In a robot's gripper, a motor turns an M8 stainless screw. The nut on it pushes and pulls four links, which swing two fingers. It must hold its place when the motor is off.

From the screw's axis:

- Two steel pins, 4 × 45 mm, lie 10 mm above and below, square to the screw. The nut carries them firmly. Their ends run in slots of two side plates, whose inner faces are 36 mm apart; this keeps the nut from turning.
- On each pin sit two links, 4 mm thick, with eyes of 9 mm outside diameter. Their inner faces are 27.3 mm apart. They run forward from the pins, away from the motor, and lean up to 8° toward the screw's axis.
- With the jaws shut, the motor's face is 7 mm behind the pins. The nut may go 0.6 mm further toward it.
- The screw pulls with up to 1.3 kN, and at the end stop perhaps 2.7 kN.
- Mineral lithium grease is allowed, but no synthetic, PTFE or MoS2 grease, as the screw holds by friction. 150 a year.

The nut slides under load on a stainless screw, so it is phosphor bronze, which doesn't seize on it. The thread's small pitch keeps it self-locking as long as friction is above 0.05; with mineral grease it is about 0.1.

Along the screw it is 12 mm long: 6 mm on each side of the pins, which leaves 0.4 mm to the motor at the end of travel. That still gives over nine turns of thread, about 150 mm², so 1.3 kN presses with 9 MPa and 2.7 kN with 18.

The body is 30 mm high and 27 mm wide, so the links lie just outside it. Each pin is pressed through the full 27 mm, in a reamed hole of 3.98 mm, with 4 mm of metal between it and the thread. In the middle, a 9 mm high tongue goes on to 35.6 mm, between the links' eyes, and steadies the nut between the side plates. The leaning links pass its front edges with only 0.1 mm to spare, so 9 mm is its upper limit.

Milling reaches all of this from three sides.

CAD program (CadQuery, mm):

```python
"""Jaw nut. Tapped M8 along X; the links lie beside its ears. The pins lie along Z, and Y is up."""

import cadquery as cq

TIGHT = 0.02  # comes off the hole for a pressed bearing (N7), dowel or key
PIN_SEAT = {d: d - TIGHT for d in (4, 5, 6)}  # m6 dowels, ISO 2338 and ISO 8734
NUT_PIN_Z = 10
FINGER_W = 35.6
LEVER_W = 27

result = (
    cq.Workplane("XY")
    .box(12, 2 * (NUT_PIN_Z + 5), LEVER_W)
    .edges("|Z")
    .fillet(4)
    .union(cq.Workplane("XY").box(12, 9, FINGER_W))
    .faces(">X")
    .workplane(origin=(0, 0, 0))
    .hole(8)
    .faces(">Z")
    .workplane(origin=(0, 0, 0))
    .pushPoints([(0, -NUT_PIN_Z), (0, NUT_PIN_Z)])
    .hole(PIN_SEAT[4])
)
```
